An angle sensor reads a small magnet on the end of a turning steel shaft. Design the piece that holds the magnet there. Heights are in mm from the shaft's end face, positive toward the sensor.

- The shaft's end has a central recess, 18 diameter and 5 deep, with a 16 mm hole going on below it.
- The magnet is a disc of 6 x 2.5, magnetised across. It must lie on the axis from height 1 to 3.5.
- No magnetic material may come within 6 mm of it.
- A fixed wall begins at height 1. It has a round window of 13 diameter on the axis, and the sensor's board lies at height 6.
- The shaft turns by up to 180° a second, in both directions. There is no outside load.
- 160 pieces a year.

Steel would short the magnet's field, so the holder is aluminium 6061-T6. With the magnet on the axis, the recess wall is 9 - 3 = 6 mm out from its edge and ends 1 mm below it, so they are √(6² + 1²) = 6.08 mm apart. The plug's play of 0.025 mm to a side and the magnet's of 0.05 mm leave √(5.925² + 1²) = 6.01 mm, just over the distance asked for.

The plug is 17.95 mm in diameter and 5 mm long. It sits on the ledge round the 16 mm hole and ends flush with the shaft, 1 mm below the fixed wall. A 0.4 mm chamfer leads it in. It is glued, as nothing pulls on it.

Only a nose of 10 mm diameter goes on into the window, with 1.5 mm of air all round. It is 2.5 mm high and has a pocket of 6.1 mm, 1.5 deep. That puts the magnet's underside at height 1 and lets it stand 1 mm proud, toward the sensor.

Every surface is round about one axis, so the piece is turned and parted from bar.

The part in CadQuery (millimetres):

```python
"""Magnet holder. Z runs along the shaft's axis toward the sensor, and the shaft's end face, height 0 in the brief, is at z = 47 (SHAFT_TOP)."""

import cadquery as cq

TOP_BEARING = (25, 47, 12)
TOP_Z = 35
SHAFT_TOP = TOP_Z + TOP_BEARING[2]
MAGNET, MAGNET_Z, MAGNET_PLUG, MAGNET_NOSE = (6, 2.5), 48, (18, 5), (10, 2.5)  # magnetised across, and held 6 clear of all steel: 50 mT at the angle sensor

plug, nose = (MAGNET_PLUG[0] - 0.05) / 2, MAGNET_NOSE[0] / 2
foot, top = SHAFT_TOP - MAGNET_PLUG[1], SHAFT_TOP + MAGNET_NOSE[1]

result = (
    cq.Workplane("XZ")
    .polyline([(0, foot), (plug - 0.4, foot), (plug, foot + 0.4), (plug, SHAFT_TOP), (nose, SHAFT_TOP), (nose, top), (0, top)])
    .close()
    .revolve(360, (0, 0), (0, 1))
    .cut(cq.Workplane("XY", origin=(0, 0, MAGNET_Z)).circle((MAGNET[0] + 0.1) / 2).extrude(top - MAGNET_Z))
)
```
